This piece joins a vacuum gripper to a robot's hollow tool flange. Datum: the flange's end face and axis; distances run toward the gripper, in mm.

- Flange: 85 outside, 57 bore, six M6 threads 12 deep on a 71 circle starting at 0°, and a 4 mm dowel at 14° on the same circle, 4 proud.
- A conduit ring lies on the flange's face with a collar 60.6 across and 2.8 thick. Keep it in place, but free to turn.
- Gripper: two bent webs, 5 thick, lie on a plane at 12, each with two M6 screws. All four are at (±58, ±28).
- Leave the 57 passage clear.
- Loads: 170 N m tilting, 95 N m twisting, 25 kg hanging.
- It rides at the arm's end, so grams count.
- Yearly need: 1,000.

The web screws lie outside the flange, so the piece is a plate, 150 × 104, milled from both sides out of 6061 flat bar.

It is 15 thick, and a recess 3 deep fits over the flange's 85 rim. That centres it; the dowel hole fixes its angle. Behind the recess a step of 61 × 3 covers the ring's collar and leaves 0.2 each way, so the ring is kept and still turns. The 57 bore goes straight through.

Six M6 heads are sunk 6 deep, flush with the webs' plane, and the screws find 10 mm of thread in the flange. At 170 N m the most loaded one gets 4 × 170 / (6 × 0.071) ≈ 1.6 kN, against about 9 of preload. Friction holds some 230 N m of twist, over twice the need.

The webs' four M6 threads go through the full 15, outside the recess. A 16 mm screw uses 11 of that, enough for aluminium.

The part in CadQuery (millimetres):

```python
"""Gripper adapter."""

import math
import cadquery as cq

EASY = 0.015
PASSAGE = 57
ADAPTER, ADAPTER_THICK = (150, 104), 12


def polar(radius, angle):
    return radius * math.cos(math.radians(angle)), radius * math.sin(math.radians(angle))


CLEAR = {3: 3.4, 4: 4.5, 5: 5.5, 6: 6.6, 8: 9, 10: 11, 12: 13.5, 16: 18, 20: 22}
LEAD_IN, POINT = 0.5, math.tan(math.radians(20))

FLANGE_CIRCLE, FLANGE_DOWEL = 35.5, polar(35.5, 14)  # a hollow flange to no standard: 6 x M6 on a circle of 71, spigot 85
COLLAR_STEP = 61
COLLAR_DEPTH = 3
WEB_TOP_SCREWS = [(i * 58, j * 28) for i in (-1, 1) for j in (-1, 1)]

# Spigot seat, collar step and passage, as (x, radius)
spigot = 85 / 2 + EASY
bore = (
    cq.Workplane("XY")
    .polyline([
        (-3, 0),
        (-3, spigot + LEAD_IN),
        (-3 + LEAD_IN, spigot),
        (0, spigot),
        (0, COLLAR_STEP / 2),
        (COLLAR_DEPTH, COLLAR_STEP / 2),
        (COLLAR_DEPTH, PASSAGE / 2),
        (ADAPTER_THICK - LEAD_IN, PASSAGE / 2),
        (ADAPTER_THICK, PASSAGE / 2 + LEAD_IN),
        (ADAPTER_THICK, 0),
    ])
    .close()
    .revolve(360, (0, 0), (1, 0))
)

# Reamed dowel hole, 4 mm by 5 deep, with its 3.7 mm pilot drilled 1 mm deeper
dowel = (
    cq.Workplane("XY", origin=(0, *FLANGE_DOWEL))
    .polyline([(0, 0), (0, 2), (5, 2), (5, 1.85), (6, 1.85), (6 + POINT * 1.85, 0)])
    .close()
    .revolve(360, (0, 0), (1, 0))
)

adapter = (
    cq.Workplane("YZ", origin=(-3, 0, 0))
    .box(*ADAPTER, ADAPTER_THICK + 3, centered=(True, True, False))
    .cut(bore)
    .cut(dowel)
)

# Flange screws, counterbored from the +X side
adapter = (
    adapter.copyWorkplane(cq.Workplane("YZ", origin=(ADAPTER_THICK, 0, 0)))
    .polarArray(FLANGE_CIRCLE, 0, 360, 6)
    .cboreHole(CLEAR[6], 10.5, 6)
)

# Tapped M6 through holes for the web
adapter = (
    adapter.copyWorkplane(cq.Workplane("YZ", origin=(ADAPTER_THICK, 0, 0)))
    .pushPoints(WEB_TOP_SCREWS)
    .hole(6)
)

result = adapter
```
